A cast cover closes the encoder at the rear of a motor, and this seal lies between cover and housing. The joint must reach IP67 beside warm, sometimes oily machinery. All sizes are from the motor's axis.

- Both faces: flat, 82 mm square, with corners cut off 49 mm out along the diagonals.
- Housing: a round encoder base of 68 mm diameter lies in the middle and must stay free.
- Cover: its opening is 77 mm across the flats, with corners cut off 36 mm out.
- Four M4 screws on a radius of 43 mm, on the diagonals.
- The squeezed joint is 0.8 mm thick.
- 12,000 a year.

NBR stands oil and warmth, and a flat gasket can be cut from sheet on a steel-rule die, a cheap tool for this volume. The sheet is 1 mm thick, so the 0.8 mm joint squeezes it by a fifth.

The outline follows the two faces. The opening is a plain circle of 71 mm, which stays 1.5 mm clear of the encoder base. It also reaches inside the cover's rim everywhere, so the narrow 2.5 mm rim along the flats is fully backed by rubber.

The screw holes are 4.5 mm. On the diagonals, nearly 5 mm of clamped rubber remains between each hole and the cover's opening, so water that creeps along a screw is still kept out.

The part in OpenSCAD (millimetres):

```openscad
// Cover gasket.

$fn = 96;

CLEAR = 4.5; // M4
GASKET = 1;
BASE_R = 34;
ENCODER = 82;
ENCODER_CORNER = 49;
ENCODER_SCREW_R = 43;

eps = 0.01;

module clipped_square(half, diagonal, radius) {
    knee = diagonal * sqrt(2) - half;
    eighths = [
        [half, knee], [knee, half], [-knee, half], [-half, knee],
        [-half, -knee], [-knee, -half], [knee, -half], [half, -knee]
    ];
    offset(r = radius)
        offset(delta = -radius)
            polygon(eighths);
}

difference() {
    linear_extrude(GASKET)
        clipped_square(ENCODER / 2, ENCODER_CORNER, 3);

    translate([0, 0, -eps])
        cylinder(r = BASE_R + 1.5, h = GASKET + 2 * eps, $fn = 192);

    for (k = [0:3])
        rotate([0, 0, 45 + 90 * k])
            translate([ENCODER_SCREW_R, 0, -eps])
                cylinder(d = CLEAR, h = GASKET + 2 * eps);
}
```
